In each of a drone's four folding arms a small cam slides along the hinge axis and turns with the arm. Measure z from the end face of the fixed cam's journal: two opposite lobes stand on it, 1 mm high, on a track of 4.6 to 7 mm diameter with ramps that each take 14° of turn, a slope of about 55°, and at rest the sliding cam's tips hang 0.4 mm above the face. The nylon arm has a 7.4 mm bore with four slots, 9.1 mm across opposite ends and 2.2 mm wide, up to z = 6.4. A spring 6.8 or 6.9 mm wide presses from z = 2.45 with up to 85 N, and a 2.5 mm pin runs through the middle. Turning the arm by hand takes up to 0.6 N m and lifts the cam by 0.6 mm. There is grease but no seal; the yearly number is 1,200,000.

All of the arm's holding torque passes through this piece into nylon, so the keys matter as much as the teeth. It is metal injection moulded in stainless 420, then hardened and tumbled; at over a million a year no face should need cutting.

A disc of 7.2 mm and about 1 mm thick carries two teeth, 1 mm high and 10° wide at the tip. On the crest they bear 85 N on about 1.2 mm², 70 MPa, which hardened steel stands.

At 0.6 N m each of four keys pushes with 0.6 / (4 × 4 mm) = 37 N. If the keys were only as thick as the disc, the slots would see over 50 MPa. They are therefore 4 mm long and stand up beside the spring, which brings it down to about 13 MPa and keeps the disc from tilting. Inside they are cut to 7.1 mm, so the spring fits between them. The pin's hole is 2.6 mm.

CAD program (FreeCAD, mm):

```python
"""Sliding cam."""

import math

import FreeCAD as App
import Part
from FreeCAD import Vector

JOURNAL = 7.3
HINGE_PIN = 2.5
CAM_RISE, CAM_RAMP, CAM_TOOTH, CAM_REST, CAM_TRACK, SLIDER_T, SLIDER_KEYS = 1, 14, 10, 0.4, (4.6, 7), 1, (8.8, 2, 4)
SLIDER_S = CAM_REST + CAM_RISE + 0.05
SPRING_S = SLIDER_S + SLIDER_T


def polar(r, angle, z):
    return Vector(r * math.cos(math.radians(angle)), r * math.sin(math.radians(angle)), z)


def sector(r0, r1, a0, a1, z):
    middle = (a0 + a1) / 2
    return Part.Wire([
        Part.Arc(polar(r1, a0, z), polar(r1, middle, z), polar(r1, a1, z)).toShape(),
        Part.LineSegment(polar(r1, a1, z), polar(r0, a1, z)).toShape(),
        Part.Arc(polar(r0, a1, z), polar(r0, middle, z), polar(r0, a0, z)).toShape(),
        Part.LineSegment(polar(r0, a0, z), polar(r1, a0, z)).toShape(),
    ])


def post(d, z0, z1):
    """A round boss or hole of diameter d from z0 to z1."""
    # The seam lies at 45 degrees, clear of the keys and lobes
    return Part.makeCylinder(d / 2, z1 - z0, Vector(0, 0, z0)).rotated(Vector(0, 0, 0), Vector(0, 0, 1), 45)


def ring(bore, d, z0, z1):
    return post(d, z0, z1).cut(post(bore, z0 - 1, z1 + 1))


def lobes(top, base, way=1):
    """Two lobes of a face cam on the x axis, this many degrees wide at their top; they rise from base."""
    lobe = Part.makeLoft([sector(0.8, 6, -half, half, base + way * z)
                          for z, half in ((0, top / 2 + CAM_RAMP), (CAM_RISE, top / 2))], True, True)
    lobe = lobe.common(ring(*CAM_TRACK, base - 2, base + 2))
    return [lobe, lobe.rotated(Vector(0, 0, 0), Vector(0, 0, 1), 180)]


def make_sliding_cam():
    """Its four keys stand up beside the spring."""
    base, (span, wide, long) = CAM_REST + CAM_RISE, SLIDER_KEYS
    keys = [Part.makeBox(length, width, long, Vector(-length / 2, -width / 2, SLIDER_S))
            for length, width in ((span, wide), (wide, span))]
    cam = keys[0].fuse(keys[1])
    cam = cam.cut(post(JOURNAL - 0.2, SPRING_S, SLIDER_S + long + 1))
    cam = cam.multiFuse([post(JOURNAL - 0.1, base, SPRING_S), *lobes(CAM_TOOTH, base, -1)])
    cam = cam.cut(post(HINGE_PIN + 0.1, -1, 4))
    return cam.removeSplitter()


result = make_sliding_cam()
Part.show(result)
```
